- This piece joins a landing leg to the top frame of a 510 kg cargo drone, and lets the two be unbolted.
- Datum: the leg's top end, on its upright axis; sizes run downward.
- Leg: 70 mm tube, painted, straight for 178 mm. Two sleeves for M10 bolts cross it fore and aft, at 18 and 127 mm.
- Frame: a 50 mm square aluminium box beam with a 2.5 mm wall meets it from the side, centred at 85 mm. A 40 mm round rail meets it along the bolts' direction, centred at 90 mm. Both are welded to it.
- Load: with the aircraft on two legs, 2.5 kN along the leg. Further down the leg splays, so that its foot stands 365 mm further out, and a tie holds it 290 mm under the beam: this adds up to 2.5 x 365 / 290 = 3.1 kN sideways, toward the beam. Touchdown at 0.5 m/s adds shock.
- Outdoors, on gravel pads.
- 80 a year.

A tube that slips over the leg does the whole job, so this is a sawn length of 6061-T6, which welds to the beam and rail. A milled block would need boring and would weigh more.

The tube is 76 mm outside with a 2.8 mm wall. That leaves a 70.4 mm bore: 0.2 mm all round the leg, enough for its paint. Welding can pull so thin a wall out of round by more than that, so the bore is dressed after welding until a 70.3 mm plug passes, and is masked when the frame is painted.

It is 142 mm long, flush with the leg's top and 15 mm past the lower bolt. The bolts are 109 mm apart, one above and one below the welded members, so they hold the leg against tilting and their heads clear the rail.

Two M10 bolts bear on four walls: 2,500 / (4 x 10 x 2.8) = 22 MPa, low even for metal softened by welding, which leaves a margin for the shock. The sideways push goes past the bolts: the leg closes its 0.2 mm gap and leans on the bore before the bolts' 0.25 mm of play in the socket is used up. The beam's four walls, welded on there, take it at 3,100 / (50 x 50 - 45 x 45) = 6.5 MPa, which is low beside a weld too. The 10.5 mm holes are drilled straight through in a jig, so that they line up with the leg's sleeves.

The part in CadQuery (millimetres):

```python
"""Leg socket. Its lower end is z = 0, 142 below the leg's top, with z up and x along the bolts. LEG_TOP, SOCKET_Z and SOCKET_BOLTS are heights above the ground."""

import cadquery as cq

LEG_TOP = 1520
SOCKET_D, SOCKET_WALL, SOCKET_Z, SOCKET_BOLTS = 76, 2.8, 1378, (1393, 1502)


def make_leg_socket():
    socket = (
        cq.Workplane("XY")
        .circle(SOCKET_D / 2)
        .circle(SOCKET_D / 2 - SOCKET_WALL)
        .extrude(LEG_TOP - SOCKET_Z)
    )
    bolt_holes = (
        cq.Workplane("YZ")
        .pushPoints([(0, z - SOCKET_Z) for z in SOCKET_BOLTS])
        .circle(10.5 / 2)
        .extrude(44, both=True)
    )
    return socket.cut(bolt_holes)


result = make_leg_socket()
```
